The cap closes the top of a small oil-filled shock absorber and hangs it from the chassis. Datum is the centre of the upper eye; Z runs down the shock.

The eye turns on a brass bush, 4 mm across and 6.8 mm long, clamped in a fork 7 mm wide. The fork's plates end 4.3 mm from the eye's centre toward the body. The body has an M10 x 0.75 thread from z = 9.2 to 13.2 and a shoulder at 14.5 that must stop the cap. Its top rim, 7 mm inside and 9 mm outside, lies at 7.25. An O-ring, 7 x 1 mm, seals there and needs 0.25 mm of squeeze. A coil spring, 11.2 mm inside and 14 mm outside, pushes on the cap at z = 14.5 with up to 29 N.

It works in silicone oil and outdoor grit, and swings about 11°. Make 30,000 a year.

Eye, seal face, thread and spring seat in one piece call for a moulding. PA6 with 30% glass is stiff enough to keep the seal pressed and stands silicone oil.

The eye is 6.8 mm across and 6.2 mm wide. The bush is 0.6 mm longer, so the fork clamps the bush and the eye stays free on it. Its bore is 4.2 mm.

The cup is 14 mm across, wider than the fork, so it starts at z = 4.5, just past the plates' ends. It ends at 14.5 mm, where the rim bears on the body's shoulder and takes the coil. With the seal's floor at 6.5 mm, the O-ring is left 0.75 mm: the 0.25 mm of squeeze follows from the shoulder and not from how hard the cap is tightened.

The hole is moulded plain and tapped M10 x 0.75 over 6.8 mm, which avoids an unscrewing core. A dimple in the floor keeps the wall under the eye even.

CAD program (build123d, mm):

```python
"""Shock cap."""

from math import dist
from build123d import *

DOWN = (Align.CENTER, Align.CENTER, Align.MAX)
FORK = 7  # between the tabs that hold a shock's upper eye
DRAFT = 1
EYE_D = 6.8
EYE_W = FORK - 0.8
BUSH_D = 4
EYE_BORE = BUSH_D + 0.2
CAP_D, CAP_TOP, CAP_END = 14, 4.5, 14.5
CAP_FLOOR = 6.5
CAP_THREAD = 10
CAP_CORE = 9.3
CAP_TAPPED = 6.8
DIMPLE_D, DIMPLE = 4.4, 1.6

with BuildPart() as cap:
    with BuildSketch(Plane.YZ):
        Circle(EYE_D / 2)
        Rectangle(EYE_D, CAP_FLOOR - 0.5, align=(Align.CENTER, Align.MIN))
    extrude(amount=EYE_W / 2, both=True, taper=DRAFT)
    with BuildSketch(Plane.XZ) as cup:
        Polygon((0, CAP_TOP), (CAP_D / 2, CAP_TOP + 0.8), (CAP_D / 2, CAP_END), (CAP_THREAD / 2, CAP_END), (CAP_THREAD / 2, CAP_END - CAP_TAPPED),  # M10 x 0.75
                (CAP_CORE / 2, CAP_END - CAP_TAPPED), (CAP_CORE / 2, CAP_FLOOR), (0, CAP_FLOOR), align=None)
        fillet(cup.vertices().group_by(Axis.X)[-1].sort_by(Axis.Y)[0], 1.2)
        fillet([v for v in cup.vertices() if dist((v.X, v.Y), (CAP_CORE / 2, CAP_FLOOR)) < 0.01], 0.4)
    revolve(axis=Axis.Z)
    fillet([e for e in cap.edges() if e.geom_type not in (GeomType.LINE, GeomType.CIRCLE) and CAP_TOP < e.center().Z < CAP_FLOOR], 0.6)
    Cylinder(EYE_BORE / 2, EYE_W, rotation=(0, 90, 0), mode=Mode.SUBTRACT)
    with Locations((0, 0, CAP_FLOOR)):  # keeps the wall under the eye even
        Cone(DIMPLE_D / 2 - 0.6, DIMPLE_D / 2, DIMPLE, align=DOWN, mode=Mode.SUBTRACT)
    fillet(cap.edges().filter_by(GeomType.CIRCLE).filter_by_position(Axis.Z, CAP_FLOOR - DIMPLE - 0.01, CAP_FLOOR - DIMPLE + 0.01), 0.6)

result = cap.part
```
